Outer half of a drone arm's folding joint: four per aircraft, 4,000 a year, outdoors. Origin: arm axis at the joint face; x outboard, y toward the pivot, z up, in mm. On two of the four arms the piece sits turned over, z down.

- A 50 mm carbon tube enters from outboard, and two M5 screws pin it at x 33, one from above and one from below; cables need 30 mm clear.
- Pivot: upright, x 0, y 49, in two flanged bushes, 14 outside, 16 long, flanges 1 thick. The fixed half's ears leave 48.4.
- Latch: a hook 14 high at mid-height grips an upright 6 mm pin at (13, -42). An M8 safety plunger stands at (22, -58).
- Shut, it meets a stop 0.3 proud at y -19, z -11.
- Folds end at 110° or 150°, on an 8 mm dowel 28 from the pivot, 155.6° or 195.6° round from x. A 5 mm plunger, 26 from the pivot at 130°, holds either.

The rotors, 540 outboard, lift 410 N.

Lift puts 410 N × 0.54 m = 221 N m on the pivot. The bushes' middles are 30 mm apart, so each takes 7.4 kN and presses on its 14 x 16 mm seat with 33 MPa. That suits a 6061-T6 forging, and 4,000 a year suits a die.

The tongue round the pivot is 46 mm over its milled bosses. With two 1 mm flanges it leaves 0.4 mm between the ears. Its flanks lie 16 mm from the pivot, so they meet the dowel at the two fold angles. Two 5.5 mm holes, 20° either side of x, take the holding plunger, so one piece serves both folds. Left as forged, the flank at y 65 would meet the dowel on the parting line. The plunger has 0.25 mm of play in its hole, so a flank only 0.19 mm proud stops the arm before the plunger drops in, and a forging's tolerance and flash exceed that. A flank as much too low lets the arm end on the plunger instead of the dowel. So the forging has 1 mm of stock on this flank where the dowel meets it, round x 20, and the flank is milled back to 16 ± 0.1 mm from the pivot. The dowel then meets a flat 38 mm high.

A lug on the other side carries the catch pin and the safety plunger, with a 15 mm slot for the hook.

The tube is bonded in a 50.3 mm socket 45 mm deep, with a 30 mm bore beyond. Ribs stiffen the round body.

The model, in build123d:

```python
"""Hinge sleeve."""

from collections import namedtuple
from functools import cache
from math import cos, radians, sin, tan
from build123d import *

TUBE_SEAT, SOCKET_DEPTH = 50.3, 45  # bonded sockets; the glue line and the tube's glass ply keep the carbon off the aluminium
CABLE_BORE = 30
TUBE_PIN_AT = 22  # from a socket's mouth to its two pin screws
Arm = namedtuple("Arm", "end sweep reach lift fold")
FRONT, REAR = Arm(-1, 35, 760, 0, 110), Arm(1, 43, 835, 16, 150)
FORGE_DRAFT = 3
HINGE_D = 60
SLEEVE_L = 55
HINGE_RIB_W, HINGE_RIB_H = 20, 34
SLEEVE_RIB_FROM, SLEEVE_RIB_Y, SLEEVE_RIB_Z = 16, 22, 26  # four more ribs run along the sleeve
PIVOT_Y = 49
BUSH_D = 14
TONGUE_R = 16
TONGUE_H = 22.5
TONGUE_FACE = 23
BOSS_D = 24
BOSS_STOCK = 1
FLANK_STOCK = 1.25  # at the flank's outer corner; 1 mm is left where the fold stop dowel meets it
FOLD_LOCK_R, FOLD_LOCK_TURN = 26, 130  # an index plunger holds the folded arm
PLUNGER_STROKE = 6
PLUNGER_HOLE = 5.5
DOWEL_PRESS = 0.02  # dowel holes are reamed this much under size
FACE_GAP = 0.3
LATCH_Y = -42
CATCH_X = 13
LATCH_PIN_D = 6
LATCH_LUG_H, LATCH_SLOT, LATCH_ROOT = 18, 7.5, -31.5
SAFETY_X, SAFETY_Y, SAFETY_LUG_R = 22, -58, 8  # the safety plunger can't be parked; its pin drops behind the closed hook


def sind(a):
    return sin(radians(a))


def cosd(a):
    return cos(radians(a))


def tand(a):
    return tan(radians(a))


def polar(r, a):
    return r * cosd(a), r * sind(a)


def corner(a, b, c, r):
    """Start, middle and end of the arc that rounds the corner b."""
    u, v = (a - b).normalized(), (c - b).normalized()
    half = radians(u.get_angle(v)) / 2
    return b + u * (r / tan(half)), b + (u + v).normalized() * (r / sin(half) - r), b + v * (r / tan(half))


def rounded_path(points, radii, closed):
    count, edges, spans = len(points), [], []
    for k, (p, r) in enumerate(zip(points, radii)):
        spans.append(corner(points[k - 1], p, points[(k + 1) % count], r) if r else (p, None, p))
    for k, (start, middle, end) in enumerate(spans):
        if middle is not None:
            edges.append(Edge.make_three_point_arc(start, middle, end))
        if (closed or k < count - 1) and (spans[(k + 1) % count][0] - end).length > 1e-6:
            edges.append(Edge.make_line(end, spans[(k + 1) % count][0]))
    return Wire(edges)


def sketch(points, plane=Plane.XY, r=0):
    """A face from corners (u, v) or (u, v, radius)."""
    if sum(a[0] * b[1] - b[0] * a[1] for a, b in zip(points, [*points[1:], points[0]])) < 0:
        points = points[::-1]
    return Face(rounded_path([plane.from_local_coords(p[:2]) for p in points], [p[2] if len(p) > 2 else r for p in points], True))


def oblong(x0, x1, y0, y1, r=0, plane=Plane.XY):
    return sketch([(x0, y0), (x1, y0), (x1, y1), (x0, y1)], plane, r)


def pad(w, h, r=0, plane=Plane.XY, at=(0, 0)):
    return oblong(at[0] - w / 2, at[0] + w / 2, at[1] - h / 2, at[1] + h / 2, r, plane)


def level(z):
    return Plane.XY.offset(z)


def round_body(profile, at=(0, 0, 0), along=(0, 0, 1)):
    """A solid of revolution from (radius, height) corners."""
    return Solid.revolve(sketch(profile, Plane.XZ), 360, Axis.Z).moved(Location(Plane(at, z_dir=along)))


def post(d, at, along, length, draft=0):
    """A round post or core pin that narrows by draft along its length."""
    return round_body([(0, 0), (d / 2, 0), (d / 2 - length * tand(draft), length), (0, length)], at, along)


def prism(face, length, draft=0):
    way = face.normal_at() * length
    return Solid.extrude_taper(face if length > 0 else -face, way, draft) if draft else Solid.extrude(face, way)


def gabled(solid, ridge, out, draft=FORGE_DRAFT + 0.5):
    """A forging's or moulding's end, drafted both ways from the parting."""
    for s in (1, -1):
        solid = solid.split(Plane(ridge, z_dir=Vector(out) + (0, 0, s * tand(draft))), Keep.BOTTOM)
    return solid


DOWN = (0, 0, -1)
PITCH = {2: 0.4, 3: 0.5, 4: 0.7, 5: 0.8, 6: 1, 8: 1.25}
Drill = namedtuple("Drill", "at along d depth tap thread ream", defaults=(0, 0, 0))


def tapped(at, along, m, thread):
    return Drill(tuple(at), tuple(along), round(m - PITCH[m], 1), thread + 3 * PITCH[m], m, thread)


def reamed(at, along, d, depth):
    return Drill(tuple(at), tuple(along), round(d - 0.2, 1), depth, ream=d)


def drill(holes):
    """Cuts holes to their full diameter's depth, with the drill's point; threads at their major diameter."""
    for h in holes:
        r = (h.ream or h.d) / 2
        mouth = [(h.tap / 2, -0.5), (h.tap / 2, h.thread), (r, h.thread)] if h.tap else [(r, -0.5)]
        add(round_body([(0, -0.5), *mouth, (r, h.depth), (0, h.depth + r * tand(31))], h.at, h.along), mode=Mode.SUBTRACT)


def cut(*solids):
    for solid in solids:
        add(solid, mode=Mode.SUBTRACT)


def fold_lock_at(turned=0):
    """The plunger in the fork's ear; or, turned back by an arm's fold, the hole in the tongue that it drops into."""
    x, y = polar(FOLD_LOCK_R, FOLD_LOCK_TURN - turned)
    return x, PIVOT_Y + y


def forged(plan, half_height):
    return [prism(sketch(plan), s * half_height, FORGE_DRAFT) for s in (1, -1)]


def hinge_barrel(x0, x1):
    """The round body and its ribs, with stock on both ends."""
    r, rib = HINGE_D / 2, HINGE_RIB_W / 2 + HINGE_RIB_H * tand(FORGE_DRAFT)
    barrel = round_body([(0, x0 - 4), (r - 5, x0 - 4), (r, x0 + 1), (r, x1 - 1), (r - 5, x1 + 4), (0, x1 + 4)], along=(1, 0, 0))
    return [gabled(gabled(barrel, (x0 - 3, 0, 0), (-1, 0, 0)), (x1 + 3, 0, 0), (1, 0, 0)),
            *forged([(x0 + 3, -rib, 6), (x1 - 3, -rib, 6), (x1 - 3, rib, 6), (x0 + 3, rib, 6)], HINGE_RIB_H)]


def hinge_bore(mouth, face):
    """Both ends faced, the tube's socket and the cable way."""
    seat, length, r = TUBE_SEAT / 2, abs(mouth - face), HINGE_D / 2 + 0.5
    profile = [(0, -5), (r, -5), (r, 0), (seat + 0.5, 0), (seat, 0.5), (seat, SOCKET_DEPTH), (CABLE_BORE / 2, SOCKET_DEPTH), (CABLE_BORE / 2, length), (r, length), (r, length + 5), (0, length + 5)]
    return round_body(profile, (mouth, 0, 0), (face - mouth, 0, 0))


LATCH_MOUTH = SAFETY_Y - SAFETY_LUG_R - 6


def latch_slot(x0, x1):
    return prism(oblong(LATCH_MOUTH, LATCH_ROOT, -LATCH_SLOT, LATCH_SLOT, 5, Plane.YZ.offset(x0)), x1 - x0)


def tube_pin_holes(x):
    return [tapped((x, 0, s * HINGE_RIB_H), (0, 0, -s), 5, 12) for s in (1, -1)]


def latch_pin_hole(x):
    return reamed((x, LATCH_Y, LATCH_LUG_H), DOWN, LATCH_PIN_D - DOWEL_PRESS, 2 * LATCH_LUG_H + 2)


def plunger_thread(at, top, bottom):
    return Drill((*at, top), DOWN, 6.8, top - bottom + 4.5, 8, top - bottom + 2.5)


def pin_bosses(face):
    return [post(BOSS_D + 2 * face * tand(FORGE_DRAFT), (0, PIVOT_Y, 0), (0, 0, s), face + BOSS_STOCK, FORGE_DRAFT) for s in (1, -1)]


def boss_facing(face):
    return [prism(pad(BOSS_D + 2, BOSS_D + 2, 0, level(s * face), (0, PIVOT_Y)), s * 2 * BOSS_STOCK) for s in (1, -1)]


def flank_facing():
    """Mills the flank that meets the fold stop dowel, to 0.1 either way from the pivot."""
    flank = PIVOT_Y + TONGUE_R
    return prism(oblong(-TONGUE_R, 40, flank, flank + 2 * FLANK_STOCK, 0, level(-TONGUE_H - 1)), 2 * TONGUE_H + 2)


SLEEVE_HOLES = [reamed((0, PIVOT_Y, TONGUE_FACE), DOWN, BUSH_D, 2 * TONGUE_FACE + 2), latch_pin_hole(CATCH_X), *tube_pin_holes(SLEEVE_L - TUBE_PIN_AT),
                *[Drill((*fold_lock_at(arm.fold), TONGUE_H), DOWN, PLUNGER_HOLE, PLUNGER_STROKE) for arm in (FRONT, REAR)],
                plunger_thread((SAFETY_X, SAFETY_Y), LATCH_LUG_H, LATCH_SLOT)]
SLEEVE_SLOT_L = 40


@cache
def sleeve_forging():
    flank, inner, r = PIVOT_Y + TONGUE_R, PIVOT_Y - TONGUE_R, SAFETY_LUG_R
    with BuildPart() as forging:
        add(hinge_barrel(0, SLEEVE_L))
        add(forged([(x, s * SLEEVE_RIB_Y, 3) for x, s in ((SLEEVE_RIB_FROM, -1), (SLEEVE_L - 3, -1), (SLEEVE_L - 3, 1), (SLEEVE_RIB_FROM, 1))], SLEEVE_RIB_Z))
        add(forged([(-TONGUE_R, flank, TONGUE_R - 0.1), (-TONGUE_R, inner, TONGUE_R - 0.1), (3, inner), (3, 15), (50, 15), (50, 27, 4), (28.3, flank + FLANK_STOCK, 8)], TONGUE_H))
        add(pin_bosses(TONGUE_FACE))
        add(forged([(3, -15), (3, -51, 8), (SAFETY_X - r / 2, SAFETY_Y - r, r), (SAFETY_X + r, SAFETY_Y - r, r), (36, -27, 3), (36, -15)], LATCH_LUG_H))
    return forging.part


with BuildPart() as sleeve:
    add(sleeve_forging())
    cut(hinge_bore(SLEEVE_L, FACE_GAP), latch_slot(0, SLEEVE_SLOT_L), *boss_facing(TONGUE_FACE), flank_facing())
    drill(SLEEVE_HOLES)

result = sleeve.part
```
